A micro servo needs the shaft that carries its steering horn. Heights are from the shaft's lower end.

1. The sensor takes a 2 mm D, 1.5 mm over the flat, from 0 to 2.4 mm.
2. The lower bearing is a 3.4 mm bore from 3.6 to 5.4 mm. Its floor, with a 2.2 mm hole, takes a 100 N push on the horn.
3. The drive wheel sits from 11.8 to 15.8 mm. It has a 4 mm D bore with its flat 1.7 mm from the axis. Its angle to the sensor must be right without adjustment.
4. A closed bush, 5 mm in bore, runs from 16.0 to 17.2 mm.
5. The horn has a 25-tooth, 5.9 mm spline and an M2.5 screw. The tip is at 21.2 mm.
6. Torque is 0.30 N m at stall.
7. 100,000 a year, for outdoor use.

Cutting 25 spline teeth on each shaft would be slow at this volume, so the shaft is turned from drawn brass bar that already has the spline.

The journal has to lie below the spline's 5.35 mm root circle. It is 4.98 mm, with 0.02 mm of play. The closed bush can't pass the spline, so every diameter below it is smaller and bush and wheel go on from that end.

The wheel seat is knurled at 4.06 mm and pressed in up to the journal's shoulder. A flat keys it. This flat and the sensor's face the same way and are milled in one holding, which sets the angle.

The 3.34 mm stem ends in a step that takes the push. The screw hole is drilled 6.2 mm deep and reaches into the wheel seat. A 3.4 mm circle inside the flat, less the 2.05 mm hole, sees about 45 MPa in shear at stall, which brass carries.

The part in CadQuery (millimetres):

```python
"""Output shaft. From the bottom: flatted tail pin, stem, knurled and flatted wheel seat, journal, spline.

The part's lower end is at z = 0. SPLINE_TOP, STEM_END, TAIL_PIN_END, OUTPUT_WHEEL_Z and SHOULDER_Z are heights
above the base of the servo's case; less TAIL_PIN_END they are heights on the part.
"""

from math import cos, degrees, radians, sin, tan
import cadquery as cq

BREAK = 0.1
SPLINE_D, SPLINE_L, SPLINE_TOP, SPLINE_CHAMFER = 5.9, 3.9, 34.5, 0.4
SPLINE_TEETH, SPLINE_ROOT_D, SPLINE_LAND, SPLINE_GROOVE = 25, 5.35, 0.24, 0.08
HORN_THREAD, HORN_PITCH, HORN_DEPTH, HORN_DRILL_DEPTH, HORN_SINK = 2.5, 0.45, 4.5, 6.2, 2.7
JOURNAL_D = 4.98
KNURL_D = 4.06
STEM_D = 3.34
STEM_END = 16.9
TAIL_PIN_D, TAIL_PIN_END, TAIL_PIN_LEAD = 2, 13.3, 0.3  # the pin that turns the sensor, a 2 mm D-shaft 1.5 over its flat
SEAT_FLAT, TAIL_FLAT, TAIL_FLAT_L = 1.7, 0.5, 2.9  # the two flats, given from the axis, face one way and clock the drive wheel to the sensor
OUTPUT_WHEEL_Z = 25.1
OUTPUT_FACE = 2.3
HUB_H = 1.7
SHOULDER_Z = OUTPUT_WHEEL_Z + OUTPUT_FACE + HUB_H
SHAFT_L = SPLINE_TOP - TAIL_PIN_END


def polar(radius, turn):
    return radius * cos(radians(turn)), radius * sin(radians(turn))


def spline_corners():
    """The straight-flanked serration of the spline."""
    land, groove = degrees(SPLINE_LAND / SPLINE_D), 180 / SPLINE_TEETH - degrees(SPLINE_GROOVE / SPLINE_ROOT_D)
    tooth = [(SPLINE_ROOT_D, -groove), (SPLINE_D, -land), (SPLINE_D, land), (SPLINE_ROOT_D, groove)]
    return [polar(diameter / 2, 360 * k / SPLINE_TEETH + turn) for k in range(SPLINE_TEETH) for diameter, turn in tooth]


def turned(profile):
    """A solid of revolution about z from (radius, height) corners."""
    return cq.Workplane("XZ").polyline(profile).close().revolve(360, (0, 0), (0, 1))


def drill_point(diameter, angle=118):
    return diameter / 2 / tan(radians(angle / 2))


foot, seat, shoulder = (z - TAIL_PIN_END for z in (STEM_END, OUTPUT_WHEEL_Z, SHOULDER_Z))
head = SHAFT_L - SPLINE_L
tail, stem, knurl, journal, tip = TAIL_PIN_D / 2, STEM_D / 2, KNURL_D / 2, JOURNAL_D / 2, SPLINE_D / 2 + BREAK
end, thread, core = SPLINE_D / 2 - SPLINE_CHAMFER, HORN_THREAD / 2, (HORN_THREAD - HORN_PITCH) / 2
profile = [
    (0, 0), (tail - TAIL_PIN_LEAD, 0), (tail, TAIL_PIN_LEAD), (tail, foot),
    (stem - BREAK, foot), (stem, foot + BREAK), (stem, seat), (knurl, seat + knurl - stem), (knurl, shoulder),
    (journal - BREAK, shoulder), (journal, shoulder + BREAK), (journal, head - end + journal),
    (tip, head + tip - end), (tip, SHAFT_L - tip + end), (end, SHAFT_L),
    (HORN_SINK / 2, SHAFT_L), (thread, SHAFT_L - HORN_SINK / 2 + thread), (thread, SHAFT_L - HORN_DEPTH), (core, SHAFT_L - HORN_DEPTH),
    (core, SHAFT_L - HORN_DRILL_DEPTH), (0, SHAFT_L - HORN_DRILL_DEPTH - drill_point(2 * core)),
]
serration = cq.Workplane("XY").polyline(spline_corners()).close().extrude(SHAFT_L)
shaft = turned(profile).intersect(serration)
for flat, length in ((TAIL_FLAT, TAIL_FLAT_L), (SEAT_FLAT, shoulder)):
    shaft = shaft.cut(
        cq.Workplane("XY", origin=(flat, 0, 0)).box(SPLINE_D, SPLINE_D, length, centered=(False, True, False))
    )

result = shaft
```
